The porcelain of a 10 kV bushing hangs into a transformer's oil. At its foot a support takes the pull of the conductor stem, centres the stem and stops it turning.

Depths count downward from the porcelain's foot.

- Porcelain: flat foot, 53 mm across, with a 30 mm bore. Two opposite notches, 9 mm wide and 6 mm deep, cross the foot.
- Stem: 12 mm, with a 4 mm cross pin, 26 mm long, at a depth of 7 mm. Stem and pin enter from below.
- A steel washer, 37 mm across, bears on the underside. An M12 nut on the stem, 18 mm across flats, presses it up.
- Load: 5 kN of pull and up to 12 N·m of torque.
- Oil must be able to enter the porcelain's bore and drive out the air.
- The stem is at 10 kV; live metal should reach no wider than the washer.
- Mineral oil, up to about 100 °C.
- 1,800 a year.

This is a round disc with pockets and lugs, and it must insulate in hot oil. Phenolic compound pressed in a mould suits that: bore, slot and lugs come out finished, with draft on their walls, and 1,800 a year pay for a small mould.

The disc is 50 mm across and 12 mm thick. A 29 mm spigot, 5 mm long, centres it in the porcelain. The washer overlaps the bore's edge. Less the notches, about 305 mm² carry 5,000/305 = 16 MPa. The nut presses inside that edge, so the disc bends too. About the slot's long axis, half the pull on a lever of about 8 mm makes 2,500 × 8 = 20,000 N·mm. The section there has a modulus of about 1,400 mm³, which gives 14 MPa without any help from the washer. Phenolic compound breaks in bending at about 70 MPa when cold, so there is room for the loss in hot oil.

A blind slot, 30 × 4.6 mm and 7.5 mm deep, takes the cross pin from below. Above the slot 4.5 mm of disc remain, backed by the spigot.

Two dogs, 8 mm wide and 46 mm across their ends, pass the torque to the notches. At a mean radius of 19 mm each takes 12,000/(2 × 19) = 316 N. They are 5 mm high in notches of 6 mm, and oil enters through the gap.

The part in build123d (millimetres):

```python
"""HV disc. Takes the stem's pull under the porcelain and centres it; its washer is wider than the porcelain's bore. A blind slot holds the cross pin;
the dogs pass the terminal's torque on to the clamped porcelain, and oil enters the bore over them.
Drawn upside down: z = 0 is the porcelain's foot, and z counts downward from it."""

from build123d import *

HV_STEM = 12
HV_BORE = 30
HV_DISC_D = 50
HV_DISC_T = 12
HV_DISC_SPIGOT = 5
HV_KEY = (4, 26)
HV_DOG_L = 46
HV_DOG_W = 8
HV_DOG_H = 5
KEY_RISE = 5
STANDING = (Align.CENTER, Align.CENTER, Align.MIN)
HANGING = (Align.CENTER, Align.CENTER, Align.MAX)
DOWN = (0, 0, -1)
RIGHT = (1, 0, 0)


def outline(corners, plane=Plane.XZ):
    """A closed sketch through corners (u, v); a third number is that corner's radius."""
    with BuildSketch(plane) as sketch:
        Polygon(*[corner[:2] for corner in corners], align=None)
        for u, v, radius in (corner for corner in corners if len(corner) == 3):
            fillet(sketch.vertices().sort_by_distance((u, v, 0))[0], radius)
    return sketch.sketch


def rod(diameter, length, edge=0.5, align=STANDING):
    with BuildPart() as piece:
        Cylinder(diameter / 2, length, align=align)
        if edge:
            chamfer(piece.edges().filter_by(GeomType.CIRCLE), edge)
    return piece.part


def hv_disc_outside():
    spigot, r = HV_BORE / 2 - 0.5, HV_DISC_D / 2
    return [(spigot - 0.3, -HV_DISC_SPIGOT, 1), (spigot, 0), (r - 0.4, 0), (r, HV_DISC_T)]


def hv_disc_dogs():
    with BuildPart() as piece:
        with BuildSketch(Plane((0, 0, 0), RIGHT, DOWN)):
            RectangleRounded(HV_DOG_L, HV_DOG_W, 1.5)
        extrude(amount=HV_DOG_H, taper=2)
    return piece.part


bore, (key_d, key_l) = HV_STEM / 2 + 0.2, HV_KEY
with BuildPart() as piece:
    revolve(outline([(bore, -HV_DISC_SPIGOT), *hv_disc_outside(), (bore + 0.4, HV_DISC_T)]), Axis.Z)
    add(hv_disc_dogs() - rod(HV_BORE - 4, HV_DOG_H, 0, HANGING))
    with BuildSketch(Plane((0, 0, HV_DISC_T), RIGHT, DOWN)):
        SlotOverall(key_l + 4, key_d + 0.6)
    extrude(amount=KEY_RISE + key_d / 2 + 0.5, taper=1.2, mode=Mode.SUBTRACT)

result = piece.part
```
